Design the white surround of a lit dome in a toy robot's belly. Measure from the dome's centre.

- The dome turns inside at about 80 rpm and sweeps a ball of 18.5 mm radius. It must never rub.
- Outside lies a black arch with a hollow, nearly ball-shaped inner face, turned about the fore-and-aft line through the centre. Its radius is 22.5 mm abreast of the centre and at the front; between them it is rounded with 21.5 mm, and so swells to 22.9 mm from the centre. Behind the centre it runs on as a neck that widens by 1° a side. The surround is carried by it.
- The arch ends in front on a plane that faces forward and 46° down, 6.2 mm from the centre. The surround should stand slightly proud of it.
- Nothing may reach more than 10 mm behind the centre, or more than 18 mm below it, where the torso closes round the dome.
- Load: only a child's fingers and falls from 0.85 m.
- Quantity: 120,000 a year.

The space between dome and arch is 4 mm at its narrowest, and the piece has to fill it without touching the dome. I make it a shell in ABS that follows the arch's inner face, 1.6 mm thick. Its outer radius is 22.4 mm abreast of the centre and at the front, and up to 22.8 mm between. That leaves 0.1 mm for cement under the arch, which holds it over a wide face without screws.

At the front edge a lip turns inward to 19 mm radius, and swells to 19.4 mm as the shell does. It closes the view into the torso and clears the dome by about 0.5 mm abreast of the centre, where it comes closest, and by up to 0.9 mm further forward. The rim lies on a plane parallel to the arch's end, 6.8 mm from the centre, so it stands 0.6 mm proud.

The slanting rim would run out into thin points low down. I cut the shell level at 17.5 mm below the centre, where the tips end blunt and hidden. Ball and neck open to the rear, so a plain injection mould with a straight pull makes it.

The part in build123d (millimetres):

```python
"""Bezel. The robot faces -y, and z counts up from its floor: the dome's centre lies at x = 0, y = -31.19, z = 124.76."""

import math
from build123d import *

WALL = 1.6
DRAFT = 0.7  # degrees
CRANK_Y = -4
CRANK_Z = 146
DOME_TILT = 38
DOME_AT = 34.5
BEZEL_R = 22.4
BELLY_HOLE_R = 19
HOOD_BACK = -22
RIM_TILT = 46
RIM_AT = 6.8
BEZEL_LOW = 107.3  # its tips end blunt inside the torso


def point(axis, u, v, w):
    return {"x": Vector(w, u, v), "y": Vector(u, w, v), "z": Vector(u, v, w)}[axis]


def outline(axis, corners, w, inset=0.0):
    """The closed wire through corners (u, v, radius) at w along the axis, moved inward by inset."""
    at = [Vector(*c[:2]) for c in corners]
    hand = math.copysign(1, sum(a.cross(b).Z for a, b in zip(at, at[1:] + at[:1])))
    bends = []
    for k, corner in enumerate(corners):
        come, go = (at[k] - at[k - 1]).normalized(), (at[(k + 1) % len(at)] - at[k]).normalized()
        turn = math.atan2(come.cross(go).Z, come.dot(go))
        left = Vector(-come.Y - go.Y, come.X + go.X).normalized()
        tip = at[k] + left * (hand * inset / math.cos(turn / 2))
        r = max(corner[2] - inset * hand * math.copysign(1, turn), 0.15) if corner[2:] and corner[2] else 0
        run, rise = r * abs(math.tan(turn / 2)), r * (1 / math.cos(turn / 2) - 1)
        bends.append([point(axis, p.X, p.Y, w) for p in (tip - come * run, tip + left * math.copysign(rise, turn), tip + go * run)])
    edges = []
    for bend, following in zip(bends, bends[1:] + bends[:1]):
        if (bend[0] - bend[2]).length > 1e-6:
            edges.append(Edge.make_three_point_arc(*bend))
        edges.append(Edge.make_line(bend[2], following[0]))
    return Wire(edges)


def taper(length, draft=DRAFT):
    return abs(length) * math.tan(math.radians(draft))


def turned(axis, at, profile):
    """A profile of (radius, place along the axis, corner radius), revolved."""
    shape = Solid.revolve(Face(outline("y", profile, 0)), 360, Axis.Z)
    return shape.moved(Plane(point(axis, *at, 0), x_dir=point(axis, 0.6, 0.8, 0), z_dir=point(axis, 0, 0, 1)).location)


def toward(angle, length=1.0):
    return length * math.cos(math.radians(angle)), length * math.sin(math.radians(angle))


DOME_PLANE = Plane((0, CRANK_Y, CRANK_Z), (1, 0, 0), (0, *toward(180 + DOME_TILT)))
DOME_CENTRE = DOME_PLANE.from_local_coords((0, 0, DOME_AT))


def belly_cut(tilt, at):
    """All that lies in front of a plane that leans forward over the dome."""
    plane = Plane(DOME_CENTRE, (1, 0, 0), (0, *toward(180 + tilt)))
    return Solid.make_box(80, 80, 40, Plane(plane.from_local_coords((-40, -40, at)), plane.x_dir, plane.z_dir))


def hood(r, back=HOOD_BACK):
    """Nearly a half ball round the dome, on a drafted neck. Its rounding is 1 mm smaller than r, so it swells by 0.4 mm between front and side."""
    y, z = DOME_CENTRE.Y, DOME_CENTRE.Z
    return turned("y", (0, z), ((0, back), (r + taper(back - y, 1), back), (r - taper(r, 1), y - r, r - 1), (0, y - r)))


lip = belly_cut(RIM_TILT, RIM_AT - WALL)
with BuildPart() as bezel:
    add(hood(BEZEL_R))
    add([hood(BEZEL_R - WALL, HOOD_BACK + 1).cut(lip), hood(BELLY_HOLE_R, HOOD_BACK + 1), belly_cut(RIM_TILT, RIM_AT)], mode=Mode.SUBTRACT)
    split(bisect_by=Plane.XY.offset(BEZEL_LOW))

result = bezel.part
```
